A tracked robot's swing arm turns on a 24.95 mm shaft, and this part holds that shaft's bearings on the hull. Measured outward from the hull's face, the 22 mm thick wall has a 40 mm bore with four M6 threads at 32 mm radius; the shaft carries an O-ring at 3 to 5.7 mm, a lengthwise grease groove 4 mm wide and 0.8 deep from 31.7 to 59.7 mm, and a 30 mm thrust collar from 60 mm, and the arm begins at 68 mm. It must seat two flanged bronze bushes (30 mm outside, 21 long, flange 36 x 2) and a 30 x 40 x 7 lip seal, let grease in, and on the foremost arms serve as journal for a plastic disc of 46.3 mm bore from 20 mm outward; the arm loads the shaft with up to 4.4 kN at 90 mm, in mud and water, and 400 are needed a year.

The load hangs outside the wall, so the bushes should stand far apart. One sits in the spigot inside the wall and one near the arm, 59 mm between centres. The outer one then takes 4.4 × 101.5 / 59 = 7.6 kN, or 14 MPa on 25 × 21 mm, which suits a slow swing in bronze.

The part is turned from 6061. An 80 mm flange, 8 mm thick, takes the four screws. The body is 50 mm thick at its root, where bending gives about 27 MPa, and 46 mm beyond 20 mm, which is the disc's journal. That leaves a 3 mm wall round the lip seal.

Between the bushes a 27 mm bore forms a grease room, fed by an M6 nipple thread in the side. A 25.1 mm land under the O-ring closes it toward the hull, so fresh grease can only leave outward and carries dirt with it.

CAD program (CadQuery, mm):

```python
"""Pivot housing."""

import cadquery as cq

PLAY = 0.05  # off a shaft or spigot that runs or slides in
CLEAR = {3: 3.4, 4: 4.5, 5: 5.5, 6: 6.6, 8: 9, 10: 11, 12: 13.5}  # ISO 273 medium
HULL_HALF = 260
PLATE = 22
TRACK_Y = 350
SWING_T = 44
FLANGE_R, FLANGE_T, FLANGE_SCREW_R = 40, 8, 32
PIVOT_BORE, BUSH_D, BUSH_L = 40, 30, 22


def profile(*points):
    """Half section of a turned piece: (radius, z), with a third number for a chamfer at that corner."""
    line = []
    for before, p, after in zip(points[-1:] + points[:-1], points, points[1:] + points[:1]):
        here = cq.Vector(p[0], p[1])
        if any(p[2:]):
            line += [here + (cq.Vector(q[0], q[1]) - here).normalized() * p[2] for q in (before, after)]
        else:
            line.append(here)
    return cq.Workplane("XZ").polyline(line).close()


REACH = TRACK_Y - HULL_HALF  # side plate to the middle of the track
PIVOT_END = REACH - SWING_T / 2
PIVOT_R = 23
BUSH_FLANGE = 2
BUSH_FLANGE_D = 36
PIVOT_WIPER, PIVOT_MOUTH, PIVOT_THRUST = (30, 40, 7), PIVOT_END - 0.5, PIVOT_END - 8
GREASE_ROOM = (27, 8)
PIVOT_NIPPLE = (25, 0, 14)


def make_pivot_housing():
    seat, wiper, (room, floor) = PIVOT_THRUST - BUSH_FLANGE - 0.1, PIVOT_MOUTH - PIVOT_WIPER[2], GREASE_ROOM
    mouth, recess = PIVOT_WIPER[1] / 2, BUSH_FLANGE_D / 2 + 0.5
    section = profile(
        (BUSH_D / 2, -PLATE, 0.5),
        ((PIVOT_BORE - PLAY) / 2, -PLATE, 1),
        ((PIVOT_BORE - PLAY) / 2, 0),
        (FLANGE_R, 0),
        (FLANGE_R, FLANGE_T, 1),
        (25, FLANGE_T),
        (25, 20),
        (PIVOT_R, 20),
        (PIVOT_R, PIVOT_MOUTH, 1),
        (mouth, PIVOT_MOUTH, 0.5),
        (mouth, wiper),
        (recess, wiper),
        (recess, seat),
        (BUSH_D / 2, seat, 0.5),
        (BUSH_D / 2, seat - BUSH_L),
        (room / 2, seat - BUSH_L),
        (room / 2, floor),
        (12.55, floor, 0.5),
        (12.55, BUSH_L - PLATE),
        (BUSH_D / 2, BUSH_L - PLATE),
    )
    return (
        section.revolve(360, (0, 0, 0), (0, 1, 0))
        .copyWorkplane(cq.Workplane("XY", origin=(0, 0, FLANGE_T)))
        .polarArray(FLANGE_SCREW_R, 45, 360, 4)
        .hole(CLEAR[6], FLANGE_T)
        .copyWorkplane(cq.Workplane("YZ", origin=PIVOT_NIPPLE))
        .pushPoints([(0, 0)])
        .hole(6, 13)
    )


result = make_pivot_housing()
```
